An optical encoder at the back of a servo motor needs a cover against water, dust and knocks. Heights count from the deck that it stands on, angles round the shaft's axis.

- Seat on the deck: 46.4 mm across. An O-ring 1.5 thick lies in a groove 44.2 across, between heights 2 and 4. The cap slides over it and must not cut it.
- The posts inside reach to height 30.6; they have M2.5 threads at height 27.5 at 35, 145 and 270 degrees.
- A cable outlet sits on the outside at 90 degrees, sealed to the cap and shaped to suit it, with M2.5 screws at heights 15 and 23.5, which go through the cap into threads in a fourth post. Beside these screws, four thin wires and their slack have to pass inside.
- Room: 60 mm across, 50 high.
- IP55, with oil mist; 10,000 a year.

A round cup with one closed end is a deep-drawing job, and drawing leaves no seam to seal. DC01 at 1.2 mm draws well and takes knocks. Zinc plating with a yellow passivation protects it.

The inside is 46.6 mm, 0.1 mm clear of the seat all round. Over the groove that leaves 1.2 mm for the 1.5 mm O-ring, a squeeze of 20%. The fitted ring stands out to 47.2 mm, so the mouth opens to 47.6 mm and closes at 20 degrees. The edge starts outside the ring and presses it in gradually.

The cap is 33.7 mm long and its mouth stays 0.3 mm off the deck, so the screws position it and not the rim. Inside, 2.2 mm is left over the posts.

Five 2.9 mm holes take the screws. They lead inside above the O-ring, so every screw gets sealant under its head; without it the cap misses IP55. A window 5.4 x 18 mm with rounded corners lets the wires through; it lies beside the outlet's screws, where the outlet covers it.

The model, in build123d:

```python
"""Encoder cap. The solid's z = 0 is its mouth, 0.3 above the deck.

The heights in the constants count from the motor's front flange; the deck lies at 123.
"""

import math
from build123d import *

CLEAR = {2.5: 2.9, 3: 3.4, 4: 4.5}
SEAL_LEAD = 20               # angle of the lead-in that the O-ring passes
CAP_D = 49
CAP_T = 1.2
CAP_R = 3.6
CAP_Z = 123.3
CAP_END = 157
CAP_MOUTH_D = 47.6           # its lead-in starts outside the fitted ring
CAP_SCREWS = (35, 145, 270)
CAP_SCREW_Z = 150.5
CAP_WINDOW = (4.8, 10.2, 128, 146)  # x and z
OUTLET_SCREWS = (138, 146.5)
CUT = Mode.SUBTRACT
LOW = (Align.CENTER, Align.CENTER, Align.MIN)


def lean(height, angle):
    return height * math.tan(math.radians(angle))


def radial(radius, angle, z):
    """A place whose z axis points away from the motor's axis."""
    return Rot(0, 0, angle) * Pos(radius, 0, z) * Rot(0, 90, 0)


def half_section(*points):
    """Points (radius, z), to be revolved about z."""
    with BuildSketch(Plane.XZ) as section:
        Polygon(*points, align=None)
    return section.sketch


def finished(builder):
    """The one solid of a part."""
    (solid,) = builder.part.solids()
    return solid


CAP_THREADS = [(angle, CAP_SCREW_Z) for angle in CAP_SCREWS] + [(90, z) for z in OUTLET_SCREWS]
CAP_L = CAP_END - CAP_Z
CAP_LEAD_IN = [(CAP_MOUTH_D / 2, 0), (CAP_D / 2 - CAP_T - 0.2, lean(CAP_MOUTH_D / 2 - CAP_D / 2 + CAP_T + 0.2, 90 - SEAL_LEAD))]


def drawn_cap(outside, length, radius):
    """The space within the cap's inner or outer skin."""
    with BuildPart() as space:
        Cylinder(outside / 2, length, align=LOW)
        fillet(space.edges().sort_by(Axis.Z)[-1], radius)
    return space.part


x0, x1, z0, z1 = CAP_WINDOW
with BuildPart() as cap:
    add(drawn_cap(CAP_D, CAP_L, CAP_R))
    add(drawn_cap(CAP_D - 2 * CAP_T, CAP_L - CAP_T, CAP_R - CAP_T), mode=CUT)
    revolve(half_section((0, 0), *CAP_LEAD_IN, (0, CAP_LEAD_IN[1][1])), Axis.Z, mode=CUT)
    with Locations([radial(CAP_D / 2, angle, z - CAP_Z) for angle, z in CAP_THREADS]):
        Cylinder(CLEAR[2.5] / 2, 4, mode=CUT)
    # window for the leads, under the outlet
    with BuildSketch(Plane.XZ):
        with Locations(((x0 + x1) / 2, (z0 + z1) / 2 - CAP_Z)):
            RectangleRounded(x1 - x0, z1 - z0, 1.5)
    extrude(amount=-CAP_D, mode=CUT)

result = finished(cap)
```
